A magnetic gripper holds steel without current and releases when its coil diverts the magnet's flux. This part leads the flux from magnet to work and offers it the way round. Heights are from the gripper's mounting face.

- Working face at 25, level with the surrounding rim.
- Magnet: 16 mm disc, top at 13.05, sending 180 µWb to the work; it takes 0.15 mm of glue on top and must also centre this part.
- Steel pot: floor at 11.5, bore 30.5 mm.
- Coil former: rests at 14.5 and ends at 24; bore 18.2 mm at the front, with a 0.4 mm lead-in at the rear.
- The former's post, 7.4 mm wide and 4 mm radially, centred 12.2 mm off axis, passes down to 10.5.
- The face's flux should cancel between 300 and 400 ampere-turns.
- Pull on the bond: 98 N. Oil mist.
- 5,000 a year.

Flux should cross no needless joint, so shank and foot are turned as one from magnetically soft free-cutting steel. The shank is 18 mm across, which leaves 0.1 mm a side at the former's front. Its face keeps 243 mm² within the chamfer and carries 0.74 T.

The foot is the bypass. It is 25 mm across and 2 mm thick, with its underside 1 mm above the pot's floor. I expect cancellation at about 330 ampere-turns, to be tested.

A recess 16.2 mm wide and 0.7 mm deep drops over the magnet and centres the pole. Even 98 N on a 16 mm disc is only 0.5 MPa in the glue. A slot 7.9 mm wide, open at the foot's edge, gives the post 0.25 mm a side and sets the pole's angle. The 0.4 mm fillet under the shank fits within the former's lead-in. Nickel covers all but the working face, which is ground flat.

The model, in FreeCAD:

```python
"""Centre pole, working face up. Here z = 0 is the foot's underside, 12.5 above the gripper's mounting face."""

import FreeCAD as App
import Part
from FreeCAD import Vector

POT_L = 25
BASE_T = 11.5
FACE_LEAD_IN = 0.2  # bore and pole, where they meet the resin
SEAT_D = 16.2  # in the floor and in the pole: centres the magnet, with a glue line of 0.1
SEAT_DEPTH = 0.5
PASSAGE_W = 4.5
SPLICE_PITCH = 3.4  # between the two terminals in the passage
MAGNET_T = 2
SEAT_GLUE = 0.05  # epoxy under the magnet
POLE_GLUE = 0.15  # epoxy paste on the magnet, 0.05 to 0.25: it takes up the stack's scatter, so that pole and rim lie flush
POLE_D = 18
FOOT_D = 25  # the face's flux is cancelled at 330 ampere-turns, and under 5 N remain from 260 to 410
FOOT_T = 2
FOOT_SEAT_DEPTH = 0.7
FOOT_CHAMFER = 0.3
FOOT_FILLET = 0.4
FOOT_SLOT_W = SPLICE_PITCH + PASSAGE_W
FOOT_SLOT_R = 2.2
FOOT_SLOT_X = 9.9
SEAT_Z = BASE_T - SEAT_DEPTH
MAGNET_Z = SEAT_Z + SEAT_GLUE
POLE_Z = MAGNET_Z + MAGNET_T + POLE_GLUE - FOOT_SEAT_DEPTH
POLE_L = POT_L - POLE_Z


def circles_at(shape, radius, z):
    return [
        e for e in shape.Edges
        if isinstance(e.Curve, Part.Circle)
        and abs(e.Curve.Radius - radius) < 1e-4
        and abs(e.Curve.Center.z - z) < 1e-4
    ]


def make_centre_pole():
    foot = Part.makeCylinder(FOOT_D / 2, FOOT_T)
    foot = foot.makeChamfer(FOOT_CHAMFER, circles_at(foot, FOOT_D / 2, 0) + circles_at(foot, FOOT_D / 2, FOOT_T))
    pole = Part.makeCylinder(POLE_D / 2, POLE_L)
    pole = pole.makeChamfer(FACE_LEAD_IN, circles_at(pole, POLE_D / 2, POLE_L))
    pole = foot.fuse(pole).removeSplitter()
    pole = pole.makeFillet(FOOT_FILLET, circles_at(pole, POLE_D / 2, FOOT_T))
    seat = Part.makeCylinder(SEAT_D / 2, FOOT_SEAT_DEPTH)
    slot = Part.makeBox(FOOT_D, FOOT_SLOT_W, FOOT_T, Vector(FOOT_SLOT_X, -FOOT_SLOT_W / 2, 0))
    slot = slot.makeFillet(FOOT_SLOT_R, [e for e in slot.Edges if e.BoundBox.ZLength > FOOT_T / 2])
    return pole.cut(seat).cut(slot).removeSplitter()


result = make_centre_pole()
Part.show(result)
```
